The nose half of a hand-keyed 5C collet chuck, used in coolant and grit. Heights are from the chuck's back face, angles from the first pinion.
- Rear half: joint at 21.5, spigot 94.02 × 6. On a 108 circle: three M6 screws from 90°, entering 9.8; three M8 × 45 bolts from 30°, to stand out about 10 behind the back face; a 6 mm dowel at 240°, reaching 33.
- Two pinions, axes in the joint: 24.96 heads, teeth from 28 outward. Their 3.4 stop pins at (55, −11) and opposite reach 33.5.
- Ring gear: 79.92 rim, front face with a 44 mm thrust land at 40 and the rest at 39.5, pressing forward with the collet's pull of 7.6 kN; it needs oil.
- Collet: 31.75 body, 37.3 head, 10° a side, true within 0.02.
- At height 50: guide pin at 270° (5.92 shank, 8 mm head seated 24 from the axis, M10 × 10 screw); 6 × 6 press-in oiler at 90°.
- Limits: rim 125, front end 55, length 120.
- 3,000 a year.

The ring pushes forward and the collet pulls back, so floor and seat belong in one piece and the 7.6 kN never crosses the joint. Both faces wear, and so 42CrMo4 is forged, turned, and hardened at nose, bore and floor, with the threads left soft. The seat is ground last, with the halves joined.

Outside, the forging steps from the 125 mm flange to an 88 mm collar and a nose tapering from 58 to 50 mm, which saves weight and lets tools in. Inside, a guide land of 31.765 mm runs from 40 to 70; ahead of it the bore is relieved to 33 mm up to the seat.

The ring runs in an 80 mm journal beside the floor, and the bore is 0.5 mm a side wider over its teeth. The dowel's slot is radial, so only the spigot centres the halves. Oil comes down a 4 mm well and a 3 mm crossing hole to the floor, and two flutes carry it past the rim to the pinions. Bolt heads sink 8.5 mm.

The model, in build123d:

```python
"""Front body."""

from math import hypot, radians, tan
from build123d import *

BODY_D, BODY_L, LENGTH = 125, 43.4, 107.2
SEAM = 21.5  # the chuck's halves meet in the plane of the pinions' axes; ground over, the joint is a hairline
EDGE = 0.7
BREAK = 0.4
BOLT_CIRCLE, BOLTS = 108, 3  # plain chuck 125, DIN 6350, for M8
RELIEF = 0.5
UNDERCUT_W = 1.5
SPIGOT_D = 94
NOSE_D, FRONT_EDGE = 50, 1
NOSE_ROOT_D, COLLAR_D, COLLAR_END, NOSE_FILLET, COLLAR_FILLET = 58, 88, 59.5, 3, 1
SPIGOT_FLOOR, JOURNAL_START, RING_FLOOR = 28.5, 34.8, 40  # the ring runs on its rim ahead of the teeth
GUIDE_D, MOUTH_D, SEAT_ANGLE = 31.75, 37, 10
GUIDE_PLAY = 0.015
CLEAR_D, GUIDE_END, GUIDE_LEAD_IN = 33, 70, 2  # relieved between seat and guide land
SEAT_SLOPE = tan(radians(SEAT_ANGLE))
SEAT_START = LENGTH - (MOUTH_D - CLEAR_D) / 2 / SEAT_SLOPE
BOLT_ANGLE = 30
BOLT_HOLE = 9
BOLT_CBORE, BOLT_SINK = 14, 8.5
SCREW_ANGLE = 90
SCREW_D = 6
SCREW_PITCH = 1
SCREW_TAPPED = 13
SCREW_DRILLED = 16
DOWEL_ANGLE = 240
DOWEL_SLOT_L, DOWEL_SLOT_W, DOWEL_SLOT_DEPTH = 6.5, 6.02, 12.5  # radial, so that only the spigot centres the halves
REAM_STOCK, DRILL_POINT = 0.2, 118
PRESS = 0.02  # the oiler's seat is this much under
MODULE = 2
RING_TEETH = 40
TOE, HEEL = 28, MODULE * RING_TEETH / 2  # ends of the teeth, from the chuck's axis
PINION_BORE = 25
MOUTH_EDGE = 0.7
RETAINER_X = 55
RETAINER_Y = -11
TIP_HOLE, TIP_DRILLED = 3.6, 13.5  # in the front body
CROSS_Z, OILER_ANGLE, GUIDE_PIN_ANGLE = 50, 90, 270
GUIDE_PIN_HOLE = 6
GUIDE_PIN_SEAT = 24
SET_SCREW_D = 10
SET_SCREW_PITCH = 1.5
SET_SCREW_TAPPED = 14
OILER_D, OILER_L, OILER_SINK, OILER_DRILLED = 6, 6, 0.5, 7
OIL_WELL_D, OIL_WELL_DEPTH, OILWAY_D, OILWAY_AT = 4, 23.5, 3, 21.5
FLUTE_D, FLUTE_AT = 4.8, 39.5  # oil flutes across the ring's journal, over the pinions
UP = (Align.CENTER, Align.CENTER, Align.MIN)
DOWN = (Align.CENTER, Align.CENTER, Align.MAX)


def on_circle(angle, count=BOLTS):
    return [(p.position.X, p.position.Y) for p in PolarLocations(BOLT_CIRCLE / 2, count, angle)]


def radial(angle, z):
    """A frame on the chuck's axis whose z points outward and whose x points to the nose."""
    return Rot(Z=angle) * Plane((0, 0, z), x_dir=(0, 0, 1), z_dir=(1, 0, 0)).location


BOLT_XY = on_circle(BOLT_ANGLE)
SCREW_XY = on_circle(SCREW_ANGLE)
RETAINER_XY = [(RETAINER_X, RETAINER_Y), (-RETAINER_X, -RETAINER_Y)]
PINION_AXES = [radial(0, SEAM), radial(180, SEAM)]
OILER_AXIS, GUIDE_PIN_AXIS = radial(OILER_ANGLE, CROSS_Z), radial(GUIDE_PIN_ANGLE, CROSS_Z)


def from_rear(places, z=0):
    """Places on a face that looks to the rear."""
    return Locations(*[Location((x, y, z), (180, 0, 0)) for x, y in places])


def point_length(d):
    return d / 2 / tan(radians(DRILL_POINT / 2))


def corners(sketch, *places):
    return [v for v in sketch.vertices() if any(hypot(v.X - r, v.Y - z) < 0.001 for r, z in places)]


def blind_hole(d, depth):
    """The room of a drilled hole, with the drill's point."""
    with BuildPart(mode=Mode.PRIVATE) as hole:
        with BuildSketch(Plane.XZ):
            Polygon((0, 0), (0, -depth - point_length(d)), (d / 2, -depth), (d / 2, 0), align=None)
        revolve()
    return hole.part


def pinion_mouths(body):
    """The edges where the pinion bores meet the rim."""
    middles = [(edge, edge @ 0.5) for edge in body.edges()]
    return [edge for edge, p in middles
            if abs(hypot(p.X, p.Y) - BODY_D / 2) < 0.01 and abs(hypot(p.Y, p.Z - SEAM) - PINION_BORE / 2) < 0.01]


rim, collar, spigot, guide = BODY_D / 2, COLLAR_D / 2, SPIGOT_D / 2, (GUIDE_D + GUIDE_PLAY) / 2
room = HEEL + RELIEF
screw_hole, tip_hole = blind_hole(SCREW_D - SCREW_PITCH, SCREW_DRILLED), blind_hole(TIP_HOLE, TIP_DRILLED)
oil_well, oilway = blind_hole(OIL_WELL_D, OIL_WELL_DEPTH), blind_hole(OILWAY_D, CROSS_Z - RING_FLOOR)
with BuildPart() as body:
    with BuildSketch(Plane.XZ) as section:
        Polygon((spigot, SEAM), (rim, SEAM), (rim, BODY_L), (collar, BODY_L), (collar, COLLAR_END),
                (NOSE_ROOT_D / 2, COLLAR_END), (NOSE_D / 2, LENGTH), (MOUTH_D / 2, LENGTH),
                (CLEAR_D / 2, SEAT_START), (CLEAR_D / 2, GUIDE_END + GUIDE_LEAD_IN), (guide, GUIDE_END),
                (guide, RING_FLOOR), (HEEL, RING_FLOOR), (HEEL, JOURNAL_START), (room, JOURNAL_START - 2 * RELIEF),
                (room, SPIGOT_FLOOR), (spigot, SPIGOT_FLOOR), align=None)
        chamfer(corners(section, (rim, BODY_L), (collar, COLLAR_END), (NOSE_D / 2, LENGTH)), FRONT_EDGE)
        chamfer(corners(section, (spigot, SEAM), (room, SPIGOT_FLOOR), (guide, RING_FLOOR), (MOUTH_D / 2, LENGTH)), BREAK)
        fillet(corners(section, (NOSE_ROOT_D / 2, COLLAR_END)), NOSE_FILLET)
        fillet(corners(section, (collar, BODY_L)), COLLAR_FILLET)
        with Locations((spigot, SPIGOT_FLOOR - UNDERCUT_W), (HEEL, RING_FLOOR - UNDERCUT_W)):  # grinding undercuts
            Rectangle(RELIEF, UNDERCUT_W, align=Align.MIN, mode=Mode.SUBTRACT)
    revolve()
    with Locations(*PINION_AXES), Locations((0, 0, TOE)):
        Cylinder(PINION_BORE / 2, rim, align=UP, mode=Mode.SUBTRACT)
    chamfer(pinion_mouths(body), MOUTH_EDGE)
    with Locations((0, 0, BODY_L)), Locations(*BOLT_XY):
        CounterSinkHole(BOLT_CBORE / 2, BOLT_CBORE / 2 + BREAK, BOLT_SINK, 90)
        Hole(BOLT_HOLE / 2)
    with from_rear(SCREW_XY, SEAM):
        add(screw_hole, mode=Mode.SUBTRACT)
        CounterSinkHole(SCREW_D / 2, SCREW_D / 2 + BREAK, SCREW_TAPPED, 90)
    with BuildSketch(Plane.XY.offset(SEAM)), PolarLocations(BOLT_CIRCLE / 2, 1, DOWEL_ANGLE):
        SlotOverall(DOWEL_SLOT_L, DOWEL_SLOT_W)
    extrude(amount=DOWEL_SLOT_DEPTH, mode=Mode.SUBTRACT)
    chamfer(body.edges(Select.LAST).group_by(Axis.Z)[0], EDGE)
    with from_rear(RETAINER_XY, SEAM):
        add(tip_hole, mode=Mode.SUBTRACT)
    with Locations(GUIDE_PIN_AXIS * Pos(Z=collar)):
        CounterBoreHole(GUIDE_PIN_HOLE / 2, (SET_SCREW_D - SET_SCREW_PITCH) / 2, collar - GUIDE_PIN_SEAT, collar)
        CounterSinkHole(SET_SCREW_D / 2, SET_SCREW_D / 2 + BREAK, SET_SCREW_TAPPED, 90)
    # Oil runs from the oiler onto the thrust land, out along the ring's face, and through the flutes to teeth and pinions
    with Locations(OILER_AXIS * Pos(Z=collar)):
        add(oil_well, mode=Mode.SUBTRACT)
        Cylinder((OILER_D - REAM_STOCK) / 2, OILER_DRILLED, align=DOWN, mode=Mode.SUBTRACT)
        CounterSinkHole((OILER_D - PRESS) / 2, OILER_D / 2 + BREAK, OILER_SINK + OILER_L, 90)
    with from_rear([(0, OILWAY_AT)], RING_FLOOR):
        add(oilway, mode=Mode.SUBTRACT)
    with Locations((0, 0, SEAM)), PolarLocations(FLUTE_AT, len(PINION_AXES)):
        Cylinder(FLUTE_D / 2, RING_FLOOR - SEAM, align=UP, mode=Mode.SUBTRACT)

result = body.part
```
